Function: hold the tool flange's bearing in a robot wrist, and keep grease in and spatter out round the flange.

Take the housing's front face as zero, forward positive. The bearing is a crossed roller type, 76 mm outside, in a 76 mm seat; its outer ring ends at −2 mm, where its bore is 70.2 mm, and must be clamped, while the inner ring, 65.6 mm outside, turns. The housing is 95.7 mm across at the front and has six M3 threads on an 85 mm circle. The tool flange, 65 mm in diameter, comes through the middle, and tools start at 13 mm; stay well behind that. The seal is a 65 x 75 x 5 lip seal.

The load tilts the bearing with up to 14 N m and pulls it forward with 70 N. One per robot, 3,000 robots a year, as light as is sensible.

Clamping the ring and holding the seal are both round jobs on one axis, so one turned ring does both. The loads are small: 14 N m adds 2 x 14 / (6 x 0.0425) = 110 N to the most loaded screw. 6061-T6 is therefore strong enough and light.

A spigot of 75.96 mm enters the bearing seat and centres the cap. It is 2.1 mm long for a 2 mm gap, so the flange stays 0.1 mm off the housing and the screws press on the ring; liquid gasket fills the gap. The 71 mm bore touches only the outer ring and leaves the inner one free.

In front, a 75 mm seat takes the seal, with a shoulder behind it. The cap is 94 mm across, 0.8 mm inside the housing's edge all round, and ends at 8 mm, 5 mm short of the tools. The six M3 heads are counterbored 3.5 mm deep and end within the cap's face.

CAD program (build123d, mm):

```python
"""Bearing cap. Its axis is X, forward is +X, and the housing's front face lies at x = 87."""

import math
from typing import NamedTuple
from build123d import *

CENTRE = (0, 0)
SLIP = 0.04  # comes off every spigot that slides into its pilot
NIP = 0.1  # gap under a clamping flange, so that it bears on the bearing's ring
DRILL_POINT = 140
PITCH = {3: 0.5, 4: 0.7, 5: 0.8, 6: 1, 8: 1.25, 10: 1.5, 16: 2}
CLEARANCE = {3: 3.4, 4: 4.5, 5: 5.5, 6: 6.6, 8: 9, 10: 11, 16: 18}
COUNTERBORE = {3: 6.5, 4: 8, 5: 10, 6: 11, 8: 14.5, 10: 17.5, 16: 33}
WASHER = {6: (11, 1.6), 10: (18, 2)}  # outside and thickness of the hardened captive washers, ISO 10644 small series
SIDES = {"+Z": Plane.XY, "-Z": Plane((0, 0, 0), (1, 0, 0), (0, 0, -1)),
         "-Y": Plane.XZ, "+Y": Plane((0, 0, 0), (1, 0, 0), (0, 1, 0)),
         "+X": Plane.YZ, "-X": Plane((0, 0, 0), (0, 1, 0), (-1, 0, 0))}


def way(side):
    return 1 if side[0] == "+" else -1


def spot(side, point, level):
    """A point in space from its level along the side's axis and its other two coordinates, in the order x, y, z."""
    a, b = point
    return Vector({"X": (level, a, b), "Y": (a, level, b), "Z": (a, b, level)}[side[-1]])


def on(side, point, level, turn=0):
    """The place of a part whose own z looks toward that side."""
    return Pos(spot(side, point, level)) * SIDES[side].location * Rot(0, 0, turn)


def polar(radius, angle, centre=CENTRE):
    return (centre[0] + radius * math.cos(math.radians(angle)), centre[1] + radius * math.sin(math.radians(angle)))


def ring(diameter, angles, centre=CENTRE, turn=0):
    """Points on a bolt circle: a count of evenly spaced ones, or a list of angles."""
    if isinstance(angles, int):
        angles = [360 * k / angles for k in range(angles)]
    return [polar(diameter / 2, angle + turn, centre) for angle in angles]


def bends(corners, inset=0):
    """Start, middle, end and signed radius of each corner (a, b, radius) of an outline that runs anticlockwise."""
    points, found = [Vector(a, b) for a, b, _ in corners], []
    for k, (_, _, radius) in enumerate(corners):
        into = (points[k] - points[k - 1]).normalized()
        out = (points[(k + 1) % len(points)] - points[k]).normalized()
        turn = math.atan2(into.cross(out).Z, into.dot(out))
        hand = math.copysign(1, turn)
        inward = Vector(-into.Y - out.Y, into.X + out.X).normalized()
        corner = points[k] + inward * (inset / math.cos(turn / 2))
        radius = max(radius - hand * inset, min(radius, 2))
        leg, sag = radius * math.tan(abs(turn) / 2), radius * (1 / math.cos(turn / 2) - 1)
        found.append((*((p.X, p.Y) for p in (corner - into * leg, corner + inward * (hand * sag), corner + out * leg)),
                      hand * radius))
    return found


def outline(side, corners, level, inset=0):
    """The face inside an outline of straights and arcs."""
    arcs = [[spot(side, p, level) for p in bend[:3]] for bend in bends(corners, inset)]
    edges = []
    for before, arc in zip(arcs[-1:] + arcs, arcs):
        edges.append(Edge.make_line(before[2], arc[0]))
        if (arc[2] - arc[0]).length > 1e-6:
            edges.append(Edge.make_three_point_arc(*arc))
    return Face(Wire(edges))


def turned(side, profile, centre=CENTRE):
    """A profile of (radius, level) or (radius, level, fillet) revolved about the side's axis."""
    axis = spot(side, CENTRE, 1)
    across = spot(side, (1, 0), 0)
    plane = Plane(spot(side, centre, 0), across, across.cross(axis))
    with BuildPart() as part:
        revolve(plane * outline("Z", [(*p, 0)[:3] for p in profile], 0), Axis(plane.origin, axis))
    return part.part


class Holes(NamedTuple):
    """Holes whose full diameter runs from top to floor. kind: drill, flat (counterbore, spot face), cone, ream, jig ream or tap."""
    name: str
    side: str
    points: list
    d: float
    top: float
    floor: float
    kind: str = "drill"
    fine: float = 0  # the pitch, if not the coarse one

    @property
    def pitch(self):
        return self.fine or PITCH[self.d]

    @property
    def pilot(self):
        """The drill's diameter, and how far past the floor its full diameter goes."""
        if self.kind == "tap":
            return round(self.d - self.pitch, 2), 3 * self.pitch
        return (self.d - 0.3, int(self.kind == "ream")) if "ream" in self.kind else (self.d, 0)

    @property
    def point(self):
        return 0 if self.kind == "flat" else self.pilot[0] / 2 / math.tan(math.radians(DRILL_POINT / 2))

    def solids(self):
        (drill, past), down = self.pilot, -way(self.side)
        profile = [(0, self.top), (self.d / 2, self.top), (self.d / 2, self.floor)]
        if past:
            profile += [(drill / 2, self.floor), (drill / 2, self.floor + down * past)]
        profile.append((0, self.floor + down * (past + self.point)))
        hole = turned(self.side, [*profile[:2], (0, self.floor)] if self.kind == "cone" else profile)
        return [Pos(spot(self.side, p, 0)) * hole for p in self.points]


class Screws(NamedTuple):
    """Socket screws whose heads look toward side and bear at seat; their thread starts at face."""
    name: str
    size: int
    length: int
    side: str
    points: list
    seat: float
    face: float
    kind: str = "Screw"  # or Washer screw, or Countersunk screw

    @property
    def piece(self):
        return f"{self.kind} M{self.size}x{self.length}"

    @property
    def washer(self):
        return WASHER[self.size] if self.kind == "Washer screw" else (0, 0)

    @property
    def tip(self):
        return self.seat - way(self.side) * (self.length - self.washer[1])

    def tapped(self, floor=None):
        floor = self.tip - way(self.side) * 2.5 * PITCH[self.size] if floor is None else floor
        return Holes(f"{self.name} threads", self.side, self.points, self.size, self.face, floor, "tap")

    def cleared(self, top=None):
        top = self.seat if top is None else top
        return Holes(f"{self.name} screw holes", self.side, self.points, CLEARANCE[self.size], top,
                     self.face - way(self.side) * 0.5)

    def cleared_from_behind(self):
        side = "+-"[way(self.side) > 0] + self.side[1]
        return Holes(f"{self.name} screw holes", side, self.points, CLEARANCE[self.size], self.face,
                     self.seat + way(self.side) * 0.5)

    def sunk(self, top):
        d = max(COUNTERBORE[self.size], self.washer[0] + 1)
        return Holes(f"{self.name} counterbores", self.side, self.points, d, top, self.seat, "flat")

    def faced(self, d):
        return Holes(f"{self.name} pads", self.side, self.points, d, self.face + 4 * way(self.side), self.face, "flat")

    def places(self):
        return [on(self.side, p, self.seat) for p in self.points]


def machine(cuts):
    """Takes the features out of the part that is being built, one after the other."""
    for cut in cuts:
        add(cut.solids(), mode=Mode.SUBTRACT, clean=False)


TWIST_FACE = 87
CAP_D = 94
CAP_FACE = 95
TWIST_BEARING = (60, 76, 8)
TWIST_BEARING_FROM = 77
FLANGE_SEAL = (65, 75, 5)
CAP_SCREWS = Screws("bearing cap", 3, 10, "+X", ring(85, 6, turn=30), TWIST_FACE + 4.5, TWIST_FACE)


def stepped(start, *steps, bore=False, edge=0.4):
    """One side of a turned profile: from start, each (diameter, level where it ends), with the outside corners broken
    and slight steps tapered."""
    hand, points = -1 if bore else 1, []
    for k, (d, end) in enumerate(steps):
        r = d / 2
        before = hand * (d - steps[k - 1][0]) > 3 * edge if k else True
        after = hand * (d - steps[k + 1][0]) > 3 * edge if k + 1 < len(steps) else True
        rises, falls = (0 <= n < len(steps) and hand * (d - steps[n][0]) > 0 for n in (k - 1, k + 1))
        points += [(r - hand * edge, start), (r, start + edge)] if before and d > 7 else [(r, start + 0.8 * (rises and not before))]
        points += [(r, end - edge), (r - hand * edge, end)] if after and d > 7 else [(r, end - 0.8 * (falls and not after))]
        start = end
    return points


class Turning(NamedTuple):
    axis: str
    outside: list
    inside: list

    def solid(self):
        return turned(self.axis, self.outside + self.inside[::-1])


TWIST_BEARING_TO = TWIST_BEARING_FROM + TWIST_BEARING[2]
BEARING_CAP = Turning("X", stepped(TWIST_BEARING_TO, (TWIST_BEARING[1] - SLIP, TWIST_FACE + NIP), (CAP_D, CAP_FACE)),
                      stepped(TWIST_BEARING_TO, (71, CAP_FACE - FLANGE_SEAL[2] - 0.5), (FLANGE_SEAL[1], CAP_FACE), bore=True))
CAP_CUTS = [CAP_SCREWS.sunk(CAP_FACE), CAP_SCREWS.cleared()]

with BuildPart() as cap:
    add(BEARING_CAP.solid())
    machine(CAP_CUTS)

result = cap.part
```
